We need the flooded middle of a 324 mm underwater vehicle's hull. Stations are mm aft of the nose.

Glass-fibre collars go into both ends: laps 314 mm across and 38 mm long, with 324 mm shoulders at stations 2172 and 3008. Each lap has a 6 mm air hole at the top, at 2193 and 2987. Inside, equipment reaches 302 mm diameter.

On top: hatches of 170 × 104 mm, corners R15, centred at 2303 and 2878. At 2575 stands a mast with a round-ended foot of 170 × 62 mm, flat 159 mm above the axis, a 40 mm spigot and four M5 screws on 116 × 34 mm.

In the belly: a weight of 172 × 136 mm, corners R20, that must fall free at 2303; a 40 mm anode at 2425; a 114 mm sonar head at 2840, with 18 mm wide ears reaching 75 mm out at 45°, one aft to starboard, the other forward to port.

Air must escape at both ends and midway. Hoisting bends the tube with 0.7 kN·m. Every kilogram costs buoyancy. Twelve a year, in salt water.

With water on both sides this tube carries no pressure, so weight and corrosion choose the material. Phenolic laminate wound with carbon fibre weighs about half as much as aluminium. The glass-fibre collars keep the carbon away from the aluminium bulkheads.

The wall is 10 mm. At station 2303 a hatch and the weight's window both cut the ring, yet about 270° of it remains and hoisting stresses it only about 2 MPa.

A wound tube is sawn to 836 mm and milled. Each end gets a 314.2 mm socket, 38.5 mm deep, which leaves 0.1 mm all round for adhesive. The hatchways have 0.4 mm play. The weight's window has 3 mm, so that it can't jam. The sonar's opening follows its head and ears.

The mast's flat is 3 mm deep at the crown and runs out almost exactly at the foot's edges. Its four M5 threads go through the wall. Three 6 mm holes along the top let the air out.

The model, in CadQuery:

```python
"""Wet tube. The free-flooding middle section."""

import math
import cadquery as cq

HULL_D, WALL = 324, 10  # outside diameter and wall; the tube is flooded, so no pressure loads it
HULL_R = HULL_D / 2
BORE_R = HULL_R - WALL
BULKHEAD_X = (550, 1150, 2140, 3040)  # nose, payload, battery and wet section each end at one
FLANGE_W = 10
EDGE = 0.5
VENT_D, VENT_AT = 6, 48  # where the air leaves the wet section, from each joint and halfway
ISOLATOR_L, ISOLATOR_LAP, ISOLATOR_LAP_D, ISOLATOR_BOND = 65, 38, 314, 0.1  # the glass-fibre ends of the carbon tube
MAST_X = 2575
MAST_SEAT_Z = 159
MAST_FOOT = (170, 62)
MAST_SPIGOT_D = 40
MAST_SCREWS = (116, 34)
MAST_SCREW_D = 5  # a thread is drawn at its major diameter
HATCH = (170, 104, 15)
HATCH_PLAY = 0.4
HATCH_X = {"Fore hatch": 2303, "Aft hatch": 2878}
ANODE = (40, 15)
LOG_X, LOG_D, LOG_EAR, LOG_TURN = 2840, 114, 66, 45
BELLY_ANODE_X = 2425
BALLAST_X = 2303
WEIGHT = (172, 136, 20)
WEIGHT_PLAY = 3

TUBES = {  # first and last station
    "Wet tube": (BULKHEAD_X[2] + FLANGE_W / 2, BULKHEAD_X[3] - FLANGE_W / 2),
}
REACH = HULL_R + 1  # from the hull axis out through the wall


def belly_windows():
    """The openings for the drop weight, the anode and the Doppler log with its ears."""
    log = (
        cq.Workplane("XY")
        .circle(LOG_D / 2 + 1.5)
        .extrude(-REACH)
        .union(cq.Workplane("XY").slot2D(2 * LOG_EAR + 24, 24).extrude(-REACH))
        .edges("|Z")
        .filter(lambda e: math.hypot(e.Center().x, e.Center().y) < LOG_EAR - 1)
        .fillet(4)
        .rotate((0, 0, 0), (0, 0, 1), LOG_TURN)
        .translate((LOG_X, 0, 0))
    )
    anode = cq.Workplane("XY", origin=(BELLY_ANODE_X, 0, 0)).circle(ANODE[0] / 2 + 1).extrude(-REACH)
    weight = (
        cq.Workplane("XY", origin=(BALLAST_X, 0, 0))
        .rect(WEIGHT[0] + 2 * WEIGHT_PLAY, WEIGHT[1] + 2 * WEIGHT_PLAY)
        .extrude(-REACH)
        .edges("|Z")
        .fillet(WEIGHT[2] + WEIGHT_PLAY)
    )
    return log.union(anode).union(weight)


def hatch_opening(x, play=0):
    return (
        cq.Workplane("XY", origin=(x, 0, 0))
        .rect(HATCH[0] + 2 * play, HATCH[1] + 2 * play)
        .extrude(REACH)
        .edges("|Z")
        .fillet(HATCH[2] + play)
    )


ISOLATOR_RIM, SOCKET_R = ISOLATOR_L - ISOLATOR_LAP, ISOLATOR_LAP_D / 2 + ISOLATOR_BOND
CARBON_X = (TUBES["Wet tube"][0] + ISOLATOR_RIM, TUBES["Wet tube"][1] - ISOLATOR_RIM)
WET_VENTS = (TUBES["Wet tube"][0] + VENT_AT, MAST_X + MAST_FOOT[0] / 2 + 20, TUBES["Wet tube"][1] - VENT_AT)

start, end = CARBON_X
socket = [(0, SOCKET_R + EDGE), (EDGE, SOCKET_R), (ISOLATOR_LAP + EDGE, SOCKET_R), (ISOLATOR_LAP + EDGE, BORE_R)]
inner = [(start + at, r) for at, r in socket] + [(end - at, r) for at, r in socket[::-1]]
tube = (
    cq.Workplane("XY")
    .polyline([(start, HULL_R), (end, HULL_R)] + inner[::-1])
    .close()
    .revolve(360, (0, 0, 0), (1, 0, 0))
)

mast_seat = (
    cq.Workplane("XY", origin=(MAST_X, 0, MAST_SEAT_Z))
    .slot2D(MAST_FOOT[0] + 1, MAST_FOOT[1] + 1)
    .extrude(5)
)
mast_spigot = cq.Workplane("XY", origin=(MAST_X, 0, 0)).circle(MAST_SPIGOT_D / 2 + 0.3).extrude(REACH)
tube = tube.cut(mast_seat).cut(mast_spigot)

for x in HATCH_X.values():
    tube = tube.cut(hatch_opening(x, HATCH_PLAY))
tube = tube.cut(belly_windows())

mast_holes = (
    cq.Workplane("XY", origin=(MAST_X, 0, 0))
    .rarray(*MAST_SCREWS, 2, 2)
    .circle(MAST_SCREW_D / 2)
    .extrude(REACH)
)
vents = cq.Workplane("XY").pushPoints([(x, 0) for x in WET_VENTS]).circle(VENT_D / 2).extrude(REACH)
tube = tube.cut(mast_holes).cut(vents)

result = tube
```
